Please design the ring at the heart of a robot's drive wheel. A motor sits inside the wheel, and its outer part turns with your ring.

Measured from the wheel's middle plane and axis:
- inside: a ring of magnets, 109.9 mm across and 28 long, glued in; it needs a magnetic path behind it
- each side: an aluminium cover whose flange, 127 mm across, seats 21 mm from the middle plane. A 109.94 mm spigot reaches 2 mm further in. Six M3 screws hold it on a 118 mm circle
- outside: a soft plastic tread, 140 mm across and 50 wide, moulded on

The wheel bears 775 N and passes 20 N m at its peak. It runs on wet floors with detergent. The tread must not creep sideways. Each robot has two such wheels, so 4,000 rings a year.

The magnets need iron behind them, which rules out aluminium. Mild steel S235, turned from thick tube, serves as magnetic path and wheel rim at once; zinc plating protects it, except where the tread bonds.

The bore is 110 mm, so magnets and cover spigots centre in the same cut. At 128 mm outside, the wall is 9 mm. That leaves 2.5 mm of steel inside the M3 threads and 3.5 mm outside, and 6 mm for the tread's thickness. The length of 42 mm fits between the cover flanges. Chamfers of 0.8 mm lead the spigots in.

A groove 8 mm wide and 2 deep runs round the middle. The tread flows into it and is locked against creeping sideways. The lands on either side of it are knurled, left bare of zinc and primed, because the tread would hold poorly on plating. Torque is no trouble for the bond: 20 N m / 64 mm = 313 N over the lands' 13,700 mm². The screw holes are nearly 12 mm deep with the drill's tip, so they stop 5 mm short of the groove.

CAD program (FreeCAD, mm):

```python
"""Hub rim. Z runs along the wheel's axis, and the wheel's middle plane lies at z = 55."""

import math
import FreeCAD as App
import Part
from FreeCAD import Vector

WHEEL_W = 50
HUB_AT = 30
RIM_D = 128
RIM_BORE = 110
HUB_COVER_T = 4
HUB_SCREW_R = 59
RIM_GROOVE = (8, 2)


def sin(a):
    return math.sin(math.radians(a))


def cos(a):
    return math.cos(math.radians(a))


def ring_of(count, r):
    return [(r * cos(360 * k / count), r * sin(360 * k / count)) for k in range(count)]


def spun(profile):
    """Turns the profile (radius, z) about Z."""
    points = [Vector(r, 0, z) for r, z in profile]
    face = Part.Face(Part.makePolygon(points + points[:1]))
    return face.revolve(Vector(0, 0, 0), Vector(0, 0, 1), 360)


def rim_groove():
    """It keeps the tread from walking off. The lands beside it are drawn smooth; they are to be knurled, left bare and primed."""
    (wide, deep), middle, r = RIM_GROOVE, HUB_AT + WHEEL_W / 2, RIM_D / 2
    return [(r, middle - wide / 2), (r - deep, middle - wide / 2), (r - deep, middle + wide / 2), (r, middle + wide / 2)]


def hub_rim_profile():
    z0, z1, r0, r1 = HUB_AT + HUB_COVER_T, HUB_AT + WHEEL_W - HUB_COVER_T, RIM_BORE / 2, RIM_D / 2
    return [(r0 + 0.8, z0), (r1, z0), *rim_groove(), (r1, z1), (r0 + 0.8, z1), (r0, z1 - 0.8), (r0, z0 + 0.8)]


rim = spun(hub_rim_profile())
holes = []
for z, way in ((HUB_AT + HUB_COVER_T, 1), (HUB_AT + WHEEL_W - HUB_COVER_T, -1)):
    axis = Vector(0, 0, way)
    for x, y in ring_of(6, HUB_SCREW_R):
        start = Vector(x, y, z)
        holes += [Part.makeCylinder(3 / 2, 8, start, axis),
                  Part.makeCylinder(2.5 / 2, 11, start, axis),
                  Part.makeCone(1.25, 0, 0.75, start + axis * 11, axis)]
rim = rim.cut(holes)

result = rim
Part.show(result)
```
